We need the upper body cover of a pool cleaner, 30,000 a year. Dealers must see the hose above the frame's deck through it. It meets sun, chlorinated water and knocks.

Millimetres from the floor midway between the axles; x rearward, z up.

- Bottom shell: joint at z 87.5, with the rim 0.2 lower, 176 wide, x −196 to 191. A 1 mm tongue stands 2.2 mm up from the rim, 1.35 inside the outer face.
- Through the joint: axle collars of 22 at x ±113, a 10 mm shaft at x −47.
- Frame towers below and 8.4 mm cowl bosses above clamp it, with 4.2 mm screws, at (−130, ±38, 157), (128, ±43, 173), (158, ±45, 152). They are 2 mm apart. The cleaner is lifted by the cowl's handle. The frame's deck edge is at |y| 83.6, z 105.
- Suction tube, 72 across at x 42, and feed mast at x 116 pass upward under the cowl. Above the cowl the mast carries a float arm and a hose, which reach rearward past the tail.
- Nose grille: flat, 82 × 38, leaning back 18° from x −180, z 106, before a 76 × 28 window.
- Wheel hubs start at |y| 89, tyres at 93.

Polycarbonate, smoked, is both clear enough to look through and tough enough for the pool's edge. It needs a grade stabilised against sunlight. Injection moulding suits the curved skin, 2.5 mm thick; one slide forms the nose's window.

The shell has no screws of its own. Six cups with 2 mm floors lie between towers and cowl bosses, so the lift passes straight through them. The two front cups have 0.6 mm of play on the bosses and hold the cowl true to the grille. The four rear ones have 1.4 mm, because two mouldings this long never match exactly.

A rebate inside the lower edge takes the tongue with 0.15 mm of play and keeps the thin sides from being pushed in. It doesn't keep them from bowing out toward the wheel hubs, 1 mm away, so the first mouldings must be measured there. If someone presses down on the shell, its lower edge meets the bottom shell's rim after 0.2 mm. One rib in each side ends 0.5 mm above the frame's deck, which stops the shell if the rim gives another 0.3 mm.

The large opening on top runs on through the tail to the lower edge, 68 mm wide, and lets the shell lift off over tube and mast, past the mast's arm and hose. The cowl hides its edges down to z 98; the lowest 10.5 mm at the tail stay in sight.

The model, in CadQuery:

```python
"""Top shell."""

import math
import cadquery as cq

WALL = 2.5
DRAFT = 1
LEAN = math.tan(math.radians(DRAFT))
ROOT_R = WALL / 2  # in the inside corners of the mouldings
TYRE_R = 87.5
AXLE_X = 113
AXLE_Z = TYRE_R
MODULE = 0.8
PINION_TEETH = 10
RING_TEETH = 175
SHIFT = 0.25
SHAFT_X = -AXLE_X + MODULE * (RING_TEETH - PINION_TEETH) / 2
SHAFT_D = MODULE * (PINION_TEETH + 2 + 2 * SHIFT)
BODY_HALF, SEAM_Z, SEAM_GAP = 88, AXLE_Z, 0.2
NOSE, TAIL = (-196, SEAM_Z, 10, 74, 12), (191, SEAM_Z, 15, 74, 12)
TOP = (NOSE, (-192, 118, 9, 71, 15), (-176, 148, 9, 68, 18), (-149, 171, 9, 66, 20), (-112, 185, 9, 64, 21), (-65, 181, 2, 50, 28), (-12, 177, 0, 28, 44),
       (45, 184, 0, 32, 37), (100, 196, 0, 40, 32), (146, 185, 0, 56, 24), (175, 154, 5, 68, 17), (187, 118, 14, 72, 14), TAIL)
PAN = (NOSE, (-190, 59, 12, 76, 10), (-171, 31, 15, 78, 9), (-140, 15, 13, 79, 8), (-100, 13, 6, 79, 8), (-45, 13, 0, 79, 8), (20, 13, 0, 79, 8),
       (75, 13, 0, 79, 8), (110, 13, 5, 79, 8), (141, 17, 12, 79, 8), (168, 34, 15, 78, 9), (186, 60, 15, 76, 10), TAIL)
SKIN_STEPS = 10
SCREW_HOLE = 5.3
TONGUE, TONGUE_H, TONGUE_PLAY = (1.35, 2.35), 2.2, 0.15  # its faces lie so far inside the skin; it stands in a rebate of the top shell
SHELL_OPENING, SHELL_SLOT = 48, 34  # half widths under the cowl
SIDE_RIB_X = 8
WINDOW_W = 76
WINDOW_H = 28
WINDOW_Z = 124
GRILLE_X = -180
GRILLE_Z = 106
GRILLE_W = 82
GRILLE_LEAN = 18
COWL_SCREWS = [(x, s * y, z) for x, y, z in ((-130, 38, 157), (128, 43, 173), (158, 45, 152)) for s in (-1, 1)]  # x, y and the top of the frame's tower
COWL_BOSS, CUP_PLAY = 8.4, (0.6, 1.4)  # the top shell's front cups locate the cowl at the grille; the rear ones are wider
DECK_Z = 105
AXLE_COLLAR_D = 22


def post(x, y, z0, z1, d, draft=DRAFT):
    """An upright boss or hole of diameter d at z0 that narrows toward z1; a negative draft widens it."""
    d_end = d - 2 * (z1 - z0) * math.tan(math.radians(draft))
    return cq.Workplane(obj=cq.Solid.makeCone(d / 2, d_end / 2, z1 - z0, cq.Vector(x, y, z0), cq.Vector(0, 0, 1)))


def inside_corners(part):
    """The edges in which two faces meet in a sharp inside corner."""
    corners = []
    for edge in part.Edges():
        faces = edge.ancestors(part, "Face").Faces()
        if len(faces) != 2:
            continue
        middle = edge.positionAt(0.5)
        a, b = (face.normalAt(middle) for face in faces)
        # a step along one face's normal and against the other's stays in the material only at an inside corner
        if a.cross(b).Length > 0.5 and part.isInside(middle + (a - b) * 0.05):
            corners.append(edge)
    return corners


def eased(rows, steps=3):
    """More rows between the given ones, on curves that never overshoot them."""
    rates = [[v - u for u, v in zip(a, b)] for a, b in zip(rows, rows[1:])]
    first, last = ([r * (1 if k == 1 else 0.4) for k, r in enumerate(end)] for end in (rates[0], rates[-1]))
    slopes = [first, *([2 * p * q / (p + q) if p * q > 0 else 0 for p, q in zip(a, b)] for a, b in zip(rates, rates[1:])), last]
    blend = lambda t, a, b, p, q: (1 + 2 * t) * (1 - t) ** 2 * a + t * (1 - t) ** 2 * p + t * t * (3 - 2 * t) * b + t * t * (t - 1) * q
    return [[blend(i / steps, *column) for column in zip(rows[k], rows[k + 1], slopes[k], slopes[k + 1])] for k in range(len(rates)) for i in range(steps)] + [list(rows[-1])]


def skin(stations, offset=0):
    """The body above or below the seam, lofted from side to side and grown by offset. It runs a little past the seam."""
    rows, up = eased(stations), 1 if stations is TOP else -1
    normals = [cq.Vector(up * (a[1] - b[1]), up * (b[0] - a[0]), 0).normalized() for a, b in zip(rows, rows[2:])]
    normals = [cq.Vector(-1, 0, 0), *normals, cq.Vector(1, 0, 0)]

    def rib(row, normal):
        """Points from the middle to the right side at one station, closer together round the shoulder."""
        x, z, sink, ridge, shoulder = row
        crown = [(ridge * t, sink * (1 - t**2) * (1 - t**6)) for t in (k / 40 for k in range(40))]
        turns = [math.radians(2 * k) for k in range(41)]
        edge = [(ridge + (BODY_HALF + offset - ridge) * math.sin(t) / math.sin(turns[-1]), (shoulder + offset) * (1 - math.cos(t))) for t in turns]
        fine = [cq.Vector(x + normal.x * (offset - depth), y, z + normal.y * (offset - depth)) for y, depth in crown + edge]
        run = [0]
        for a, b in zip(fine, fine[1:]):
            run.append(run[-1] + (b - a).Length)
        points = []
        for k in range(SKIN_STEPS):
            s = run[-1] * (1 - (1 - k / SKIN_STEPS) ** 1.6)
            i = sum(r <= s for r in run) - 1
            points.append(fine[i] + (fine[i + 1] - fine[i]) * ((s - run[i]) / (run[i + 1] - run[i])))
        points.append(fine[-1])
        return [cq.Vector(p.x, p.y * (1 - LEAN * up * (p.z - SEAM_Z) / BODY_HALF), p.z) for p in points]

    def section(k):
        points = [cq.Vector(p.x, math.copysign(p.y, k), p.z) for p in (r[abs(k)] for r in ribs)]
        points = [points[0] * 1.5 - points[1] * 0.5, *points[1:-1], points[-1] * 1.5 - points[-2] * 0.5]
        steps = [-0.5, *range(1, len(points) - 1), len(points) - 0.5]
        return cq.Wire.assembleEdges([cq.Edge.makeSpline(points, parameters=steps), cq.Edge.makeLine(points[-1], points[0])])

    ribs = [rib(row, normal) for row, normal in zip(rows, normals)]
    return cq.Solid.makeLoft([section(k) for k in range(-SKIN_STEPS, SKIN_STEPS + 1)])


NOTCHES = ((-AXLE_X, AXLE_COLLAR_D + 2), (AXLE_X, AXLE_COLLAR_D + 2), (SHAFT_X, SHAFT_D + 3))  # x and diameter


def seam_plan(inset, height):
    """The body's outline at the seam, so far inside the skin, drawn up from the bottom shell's rim."""
    plane = cq.Face.makePlane(500, 500, cq.Vector(0, 0, SEAM_Z - SEAM_GAP), cq.Vector(0, 0, 1))
    face = plane.intersect(skin(PAN, -inset)).Faces()[0]
    return cq.Workplane(obj=cq.Solid.extrudeLinear(face, cq.Vector(0, 0, height)))


def rebate():
    return seam_plan(TONGUE[0] - TONGUE_PLAY, TONGUE_H + 0.3)


def window(x0, x1):
    """The nose's window, drawn along x."""
    return cq.Workplane("YZ", origin=(x0, 0, WINDOW_Z)).rect(WINDOW_W, WINDOW_H).extrude(x1 - x0).edges("|X").fillet(11)


def grille_recess(grow=0):
    """The flat seat in the nose on which the grille stands."""
    half, rise = GRILLE_W / 2 + 0.3 + grow, 60
    back, low = GRILLE_X + grow, GRILLE_Z - grow
    seat = (
        cq.Workplane("XZ")
        .polyline([(-205, low), (back, low), (back + rise * math.tan(math.radians(GRILLE_LEAN)), low + rise), (-205, low + rise)])
        .close()
        .extrude(half + 5, both=True)
    )
    z0, z1 = GRILLE_Z - 5, GRILLE_Z + 65
    wide = half + (z1 - z0) * LEAN
    sides = cq.Workplane("YZ", origin=(-210, 0, 0)).polyline([(-half, z0), (half, z0), (wide, z1), (-wide, z1)]).close().extrude(60)
    return seat.intersect(sides)


def shell_opening():
    z0, z1, draft = SEAM_Z - 10, 210, 0.6
    half = [(-16, SHELL_OPENING), (68, SHELL_OPENING), (106, SHELL_SLOT), (205, SHELL_SLOT)]
    corners = [(x, -y) for x, y in half] + half[::-1]
    plan = (
        cq.Sketch()
        .polygon([*corners, corners[0]])
        .vertices("<X")
        .fillet(SHELL_OPENING - 1)
        .reset()
        .vertices(cq.selectors.BoxSelector((60, -60, -1), (110, 60, 1)))
        .fillet(20)
        .reset()
    )
    wide = plan.wires().val().offset2D((z1 - z0) * math.tan(math.radians(draft)), "intersection")[0]
    return cq.Workplane("XY", origin=(0, 0, z1)).placeSketch(cq.Sketch().face(wide)).extrude(z0 - z1, taper=draft)


def cowl_cup(x, y, z, grow=0):
    """The cup in the top shell that takes a boss of the cowl."""
    return post(x, y, z + 2 - grow, z + 35, COWL_BOSS + CUP_PLAY[x > 0] + 2 * grow, -DRAFT)


def side_rib(s):
    """An upright rib on the side wall, thinner toward the deck."""
    z0, z1, draft = DECK_Z + 0.5, 175, 0.5
    grow = 2 * (z1 - z0) * math.tan(math.radians(draft))
    return cq.Workplane("YX", origin=(SIDE_RIB_X, s * 85, z1)).rect(8 + grow, 1.2 + grow).extrude(z1 - z0, taper=draft)


inside = skin(TOP, -WALL / 2)
above_seam = cq.Workplane("XY", origin=(0, 0, SEAM_Z)).box(500, 500, 200, centered=(True, True, False))

shell = cq.Workplane(obj=skin(TOP)).intersect(above_seam).cut(skin(TOP, -WALL))
shell = shell.union(grille_recess(WALL).intersect(inside))
for at in COWL_SCREWS:
    shell = shell.union(cowl_cup(*at, 2).intersect(inside))
shell = shell.newObject(inside_corners(shell.solids().val())).fillet(ROOT_R)

for s in (-1, 1):
    shell = shell.union(side_rib(s).intersect(inside))
for x, y, z in COWL_SCREWS:
    shell = shell.cut(cowl_cup(x, y, z)).cut(post(x, y, z - 1, z + 3, SCREW_HOLE + 0.1))
shell = shell.cut(grille_recess()).cut(window(-200, GRILLE_X + 17)).cut(shell_opening())

# Where the axles and the turbine shaft pass between the shells.
for x, d in NOTCHES:
    shell = shell.cut(cq.Workplane("XZ", origin=(x, 0, SEAM_Z)).circle(d / 2).extrude(BODY_HALF + 2, both=True))
shell = shell.cut(rebate())

result = shell
```
